Each jaw of a bag gripper is locked by a toggle. A pair of these links joins the toggle's rocker to the jaw's crank, one link on each side of both.

- Both joints have 12 mm pins, 66 mm apart. The pins turn in bushes in the rocker and crank, not in the links.
- The links run 10 mm from the mechanism's middle plane, and a carrier plate stands 47 mm from it.
- The rocker's own shaft, 25 mm across, lies 42.5 mm from the nearer pin. With the jaw open, the line between the two pins passes 31 mm from the shaft's axis.
- The bag loads the pair with 4.5 kN. If a jaw jams while closing, that may reach 15 kN, in compression.
- 66 mm must hold closely, because it sets how far the toggle passes its centre.
- 800 a year.

In the worst case each link carries half of 15 kN. In a 6 mm plate that presses the hole's edge with 7500 / (12 × 6) = 104 MPa, and the 24 mm wide shank with 52 MPa. C45 bears both without hardening. The pins don't turn in the links, so the holes need no bushes.

Ends of 12 mm radius leave 6 mm of steel round each hole. With the jaw open, the shank still clears the rocker's shaft by 6 mm. A 66 mm strut of this section is too short to buckle at such a load.

The outline is laser-cut, but a laser alone doesn't hold the centre distance or the pin's fit. Both holes are therefore drilled and reamed together in a jig. After that the link is tumbled and blackened.

The part in build123d (millimetres):

```python
"""Toggle link."""

import math
from collections import namedtuple
from build123d import *

LEAD_IN = 0.8
WAYS = {"+X": (1, 0, 0), "-X": (-1, 0, 0), "+Y": (0, 1, 0), "-Y": (0, -1, 0), "+Z": (0, 0, 1), "-Z": (0, 0, -1)}
G14 = 13.16
G12 = 20.96
TAP_DRILL = {3: 2.5, 4: 3.3, 5: 4.2, 6: 5, 8: 6.8, 10: 8.5, 12: 10.2, 16: 14, 20: 17.5, 24: 21, G14: 11.8, G12: 19}
CENTRE = [(0, 0)]
Cut = namedtuple("Cut", "kind spots d depth extra")
Plate = namedtuple("Plate", "outline span holes cuts", defaults=([], []))  # a cut plate: holes are (d, points)


def polar(r, angle):
    return r * math.cos(math.radians(angle)), r * math.sin(math.radians(angle))


def grid(us, vs):
    return [(u, v) for u in us for v in vs]


def on(way, level, points=CENTRE):
    """Spots on the face at this level that looks this way; points are the other two coordinates, in the order x, y, z."""
    k = "XYZ".index(way[1])
    return [(Vector(*p[:k], level, *p[k:]), Vector(WAYS[way])) for p in points]


def reamed(spots, d, depth):
    return Cut("ream", spots, d, depth, 0)


def half_section(profile):
    return Face(Wire.make_polygon([(r, 0, z) for r, z in profile]))


def turned(profile, at=(0, 0)):
    return Pos(*at) * Solid.revolve(half_section(profile), 360, Axis.Z)


def wrap(circles, z=0.0, inset=0.0):
    """The outline that runs anticlockwise round circles (x, y, r); a negative r is a hollow."""
    rings = [(Vector(x, y, z), r - inset) for x, y, r in circles]
    normals = []
    for (a, ra), (b, rb) in zip(rings, rings[1:] + rings[:1]):
        normals.append(math.degrees(math.atan2((b - a).Y, (b - a).X) - math.acos((ra - rb) / (b - a).length)))
    edges = []
    for k, (c, r) in enumerate(rings):
        sweep = (normals[k] - normals[k - 1]) % 360 - 360 * (r < 0)
        arc = [c + Vector(*polar(r, normals[k - 1] + sweep * t)) for t in (0, 0.5, 1)]
        ahead, r_ahead = rings[(k + 1) % len(rings)]
        edges += [Edge.make_three_point_arc(*arc), Edge.make_line(arc[2], ahead + Vector(*polar(r_ahead, normals[k])))]
    return Wire(edges)


def cutters(cut):
    """What one machined feature takes away, at each of its spots."""
    r, z = cut.d / 2, -cut.depth
    core = TAP_DRILL.get(cut.d, 0) / 2
    profile = {
        "face": [(r, 0), (r, -z), (0, -z)],
        "seat": [(r + LEAD_IN, 0), (r, -LEAD_IN), (r, z), (0, z)],
        "tap": [(r, 0), (r, z), (core, z), (core, -cut.extra), (0, -cut.extra)],
        "sink": [(r, 0), (0, z)],
        "drill": [(r, 0), (r, z), (0, z - cut.extra)],
    }.get(cut.kind, [(r, 0), (r, z), (0, z)])
    tool = turned([(r - LEAD_IN, 0), (cut.extra / 2, 0), (cut.extra / 2, z), (r, z), (r, -LEAD_IN)] if cut.kind == "spigot" else [(0, 0), *profile])
    return [Plane(origin=point, z_dir=way) * tool for point, way in cut.spots]


def machine(cuts):
    if cuts:
        add([tool for cut in cuts for tool in cutters(cut)], mode=Mode.SUBTRACT)


def plate_face(plate):
    with BuildSketch() as flat:
        add(Face(wrap(plate.outline)) if len(plate.outline) > 1 else Face(Wire.make_circle(plate.outline[0][2])))
        for d, points in plate.holes:
            with Locations(*points):
                Circle(d / 2, mode=Mode.SUBTRACT)
    return flat.sketch.face()


TOGGLE_L = 66
TOGGLE_LINK = Plate([(0, 0, 12), (TOGGLE_L, 0, 12)], (0, 6), [], [reamed(on("+Z", 6, grid((0, TOGGLE_L), [0])), 12, 8)])
plate = TOGGLE_LINK
face = None

with BuildPart() as piece:
    extrude(Pos(0, 0, plate.span[0]) * (face or plate_face(plate)), amount=plate.span[1] - plate.span[0], dir=(0, 0, 1))
    machine(plate.cuts)

result = piece.part
```
